Water that runs through the hinge of a robot's right top cover must not drip on the electronics below. This part catches it and leads it to a hose.
- Datum: a point on the level hinge pin. The hinge reaches from 76 mm ahead of it to 48 mm behind.
- The cover's barrel has a radius of 6.5 mm round the pin; fixed lugs reach 11 mm below the pin.
- Inboard, the deck's flat underside is 4.3 mm above the pin. From 55 mm behind the datum it falls backward at 23°.
- Outboard, a ledge's underside passes 1.8 mm above the pin and falls outward at 35°.
- Inboard, an upright wall of the deck, 2 mm thick, closes the front down to 14 mm below the pin. It ends 7.5 mm short of the pin's line, which its rear face would cross 82 mm ahead. This wall and the slope's fold both run 8° off square, further ahead inboard.
- Outboard of that wall the front is open above the edge of a lower deck panel. The edge lies 2 mm ahead of the wall's rear face, its top 9.2 mm below the pin; water that crosses it runs off outside.
- The hose has a 7 mm bore and leads straight down.
- If the hose blocks, water must spill outside, at the front.
- −5 to +35 °C, 40 a year.

The rim has to follow four surfaces that meet at odd angles. Folded sheet would need a weld at each corner, and 40 a year don't carry a mould, so the gutter is sintered in PA12 with 5 mm walls.

Inside, the trough is 25 mm wide and about 160 mm long, which takes in the whole hinge. Its floor lies 17 mm below the pin, 6 mm under the lugs. The rim meets the deck's flat underside, and stays 0.3 mm short of its slope, its upright wall and the ledge, which leaves room for a bed of sealant. The front wall keeps the same 0.3 mm from the lower panel's edge. A flat foot, 10 × 92 mm, adds bonding area under the deck.

Only the front wall stops short of the panels above: it ends 9 mm below the pin, so a blocked gutter spills there, over the lower panel's edge and 13 mm below the flat part of the inboard rim. Toward the rear the rim comes down with the deck's slope: at the inboard corner it lies 9.1 mm below the pin inside and 11.5 mm outside, no higher than the spill. There only the sealant holds the water back, so its bed must run unbroken round the rear. It must also fill the gap along the front wall, up to the top of the lower panel's edge: the spill crosses this gap, and would run down inside if it were open. A barbed spout, 7.5 mm outside and 4.5 mm inside, takes the hose.

The part in CadQuery (millimetres):

```python
"""Right gutter. The origin is the robot's, with its nose toward -y, its right toward -x and z up; the datum on the hinge pin lies at (-110.4, 15.7, 741.7)."""

import cadquery as cq

X, Z = cq.Vector(1, 0, 0), cq.Vector(0, 0, 1)
SKIN = 2
SEAL_T = 3
TAIL_TOP = (172, 438, 589)
RISER_Y = -66
RIDGE_Z = 746
RIDGE_END = 70
COVER_FRONT = (325, -292, 572)
COVER_REAR = (337, 366, 630)
COVER_TOP = (102, -67, 747)
BARREL_D = 11
COVER_BARREL_D = 13


def through(a, b, c, out):
    """The plane through three points, facing the side of out."""
    a, b, c = cq.Vector(a), cq.Vector(b), cq.Vector(c)
    n = (b - a).cross(c - a).normalized()
    return cq.Workplane(cq.Plane(a, b - a, n if n.dot(out) > 0 else n * -1))


def across(a, b, out):
    """The plane that runs across the robot through two points."""
    return through(a, b, cq.Vector(a) + X, out)


RISER = cq.Workplane("XZ", origin=(0, RISER_Y, 0))
REAR_DECK = across((0, RIDGE_END, RIDGE_Z), TAIL_TOP, Z)
COVER = through(COVER_FRONT, COVER_REAR, COVER_TOP, Z)
UNDER = COVER.workplane(offset=-SEAL_T - SKIN)
HINGE_WAY = Z.cross(COVER.plane.zDir).normalized()
HINGE = cq.Vector(COVER_TOP) - COVER.plane.zDir * (COVER_BARREL_D / 2) + HINGE_WAY * 7
GUTTER_AT, GUTTER_HALF, GUTTER_X, GUTTER_WALL, GUTTER_DEEP, GUTTER_WEIR, GUTTER_FOOT, SPOUT_L, BEDDING = 76, 89, (-19, 16), 5, 22, 9, (10, 46), 12, 0.3
GUTTER = cq.Plane(HINGE + HINGE_WAY * GUTTER_AT, HINGE_WAY.cross(Z), Z)  # x outboard from the pin, z up from it
SPOUT = GUTTER.toWorldCoords((1.5, 0, -GUTTER_DEEP - SPOUT_L))


def block(x, y, z):
    """A box between two values on each of the gutter's axes."""
    return (
        cq.Workplane(GUTTER)
        .workplane(offset=z[0])
        .moveTo(x[0], y[0])
        .box(x[1] - x[0], y[1] - y[0], z[1] - z[0], centered=False)
    )


def behind(solid, *walls):
    for wall in walls:
        solid = solid.cut(wall.workplane(offset=-BEDDING).rect(3000, 3000).extrude(1000))
    return solid


def make_left_gutter():
    """Catches what runs through a cover's hinge. Its walls are bedded in sealant under deck and ledge, so it can spill only outward, over its front."""
    (inboard, outboard), (foot_w, foot_half), ridge = GUTTER_X, GUTTER_FOOT, RIDGE_Z - HINGE.z
    long, riser_end = (-GUTTER_HALF - 10, GUTTER_HALF), BEDDING - BARREL_D / 2 - SKIN
    bend = across((0, RISER_Y, RIDGE_Z - 2), (0, RISER_Y + 2, RIDGE_Z), Z)

    gutter = behind(block(GUTTER_X, long, (-GUTTER_DEEP, ridge)), RISER, bend, REAR_DECK, UNDER)
    # beside the deck's riser
    gutter = gutter.union(
        behind(
            block((riser_end, outboard), (long[0], 0), (-GUTTER_DEEP, -GUTTER_WEIR)),
            RISER.workplane(offset=SKIN),
            UNDER,
        )
    )
    gutter = gutter.union(block((inboard - foot_w, inboard), (-foot_half, foot_half), (ridge - GUTTER_WALL, ridge)))

    # barbed for a 7 x 10 hose
    spout = (
        cq.Workplane("XY", origin=SPOUT)
        .circle(7.5 / 2)
        .extrude(SPOUT_L)
        .union(cq.Workplane(obj=cq.Solid.makeCone(3.5, 4.5, 5, SPOUT, Z)))
    )
    gutter = gutter.union(spout)

    inside = (inboard + GUTTER_WALL, outboard - GUTTER_WALL), (long[0], GUTTER_HALF - GUTTER_WALL)
    return (
        gutter
        .cut(behind(block(*inside, (GUTTER_WALL - GUTTER_DEEP, ridge)), RISER.workplane(offset=-GUTTER_WALL)))
        .cut(block(*inside, (-GUTTER_WEIR, ridge)))
        .cut(cq.Workplane("XY", origin=SPOUT).circle(4.5 / 2).extrude(SPOUT_L + GUTTER_WALL))
    )


result = make_left_gutter().mirror("YZ")
```
